- Houses a pair of mitre gears at the top of a mower's steered leg, and joins the leg to its steering spindle.
- Datum: steering axis, on the leg's floor plate; x toward the drive side.
- Horizontal shaft: axis at z = 24.5 mm, in two bearings 15 × 32 × 9 between x = 38 and x = 74. A sprocket follows at x = 74.
- Gears: 47 mm over the tips, within 32.5 mm of the steering axis; hub 24 mm, ending at x = 38. A screw in the gear's nose is tightened along the shaft.
- Spindle above: flange at z = 50.5 mm, 66 mm spigot 4.5 mm long, four M6 screws on an 80 mm circle.
- The 4 mm floor plate takes M6 screws from below.
- Kerb knocks: 350 N m tilting moment.
- Greased for life; mud outside. 800 a year.

Two bores at right angles must meet true, or the gears run badly. So the case is one block of 6061-T6, milled in three set-ups, with both seats bored.

A 66 mm bore runs right through. It is the gear room and also the spigot's seat; floor plate and spindle close it. The sides are 76 mm apart, which leaves 5 mm of wall.

Toward the sprocket the block narrows to a 54 mm neck round the 32 mm bearing bore. A 25 mm throat passes the gear's hub and leaves a shoulder for the inner bearing. Two M5 threads beside the bore hold washers over the outer one.

Four M6 threads at ±30 mm face the floor. The knock pulls on two of them: 350 / 0.06 / 2 = 2.9 kN each, well within an M6. Opposite the shaft, a 10 mm port lets in the key for the gear's screw, and the grease. A push-in rubber plug then shuts it against the mud.

CAD program (CadQuery, mm):

```python
"""Gear case. Greased room of the bevel pair, with the seats of the spindle and of the cross shaft's bearings."""

from math import cos, radians, sin
import cadquery as cq

LEAD = 0.5                        # lead-in chamfer at the mouths of the two seats
PRESS = 0.01                      # interference of a bearing on its shaft (m5) and in its bore (M7)
PITCH = {3: 0.5, 4: 0.7, 5: 0.8, 6: 1, 8: 1.25, 10: 1.5, 12: 1.75}                  # ISO 261
B6002 = (15, 32, 9)
IN_6002 = B6002[1] - PRESS
HEAD_Z = 324
ARM_IN = 74
PLATE_T = 4
CROSS_Z = 352.5
BEVEL_BACK = 38
CASE_Z, CASE_H, CASE_HALF, CASE_NECK, CASE_THROAT, GEAR_ROOM = HEAD_Z + PLATE_T, 50.5, 38, 27, 25, 66
CASE_PORT = 10
CASE_SCREWS = [(x, y) for x in (-30, 30) for y in (-30, 30)]
SPINDLE_PCD = 80
RETAINER_Y = 21.5


def polar(r, angle, about=(0, 0)):
    return about[0] + r * cos(radians(angle)), about[1] + r * sin(radians(angle))


def tapped(size, depth):
    """A blind thread below z = 0, with its tap drill three pitches deeper."""
    core, end = (size - PITCH[size]) / 2, depth + 3 * PITCH[size]
    return (
        cq.Workplane("XZ")
        .polyline([(0, 0), (size / 2, 0), (size / 2, -depth), (core, -depth), (core, -end), (0, -end - 0.6 * core)])
        .close()
        .revolve(360, (0, 0, 0), (0, 1, 0))
    )


SPINDLE_SCREWS = [polar(SPINDLE_PCD / 2, 45 + 90 * k) for k in range(4)]


def case_body():
    side = [(-CASE_HALF, CASE_HALF), (CASE_HALF + 3, CASE_HALF), (CASE_HALF + 14, CASE_NECK), (ARM_IN, CASE_NECK)]
    return (
        cq.Workplane("XY")
        .polyline(side + [(x, -y) for x, y in side[::-1]])
        .close()
        .extrude(CASE_H)
        .edges("|Z")
        .filter(lambda e: abs(e.Center().x - (CASE_HALF + 14)) < 0.01)
        .fillet(12)
        .edges("|Z and <X")
        .fillet(6)
    )


cross = CROSS_Z - CASE_Z
room = (
    cq.Workplane("XZ")
    .polyline([(0, 0), (GEAR_ROOM / 2, 0), (GEAR_ROOM / 2, CASE_H - LEAD), (GEAR_ROOM / 2 + LEAD, CASE_H), (0, CASE_H)])
    .close()
    .revolve(360, (0, 0, 0), (0, 1, 0))
)
seat = (
    cq.Workplane("XZ", origin=(0, 0, cross))
    .polyline([(0, 0), (0, CASE_THROAT / 2), (BEVEL_BACK, CASE_THROAT / 2), (BEVEL_BACK, IN_6002 / 2),
               (ARM_IN - LEAD, IN_6002 / 2), (ARM_IN, IN_6002 / 2 + LEAD), (ARM_IN, 0)])
    .close()
    .revolve(360, (0, 0, 0), (1, 0, 0))
)
case = case_body().cut(room).cut(seat)

for x, y in SPINDLE_SCREWS:
    case = case.cut(tapped(6, 16).translate((x, y, CASE_H)))
for x, y in CASE_SCREWS:
    case = case.cut(tapped(6, 14).rotate((0, 0, 0), (1, 0, 0), 180).translate((x, y, 0)))
for y in (-RETAINER_Y, RETAINER_Y):
    case = case.cut(tapped(5, 13).rotate((0, 0, 0), (0, 1, 0), 90).translate((ARM_IN, y, cross)))

# for the bevel gear's screw, and for grease
port = cq.Workplane("YZ", origin=(0, 0, cross)).circle(CASE_PORT / 2).extrude(-CASE_HALF)
case = case.cut(port)

result = case
```
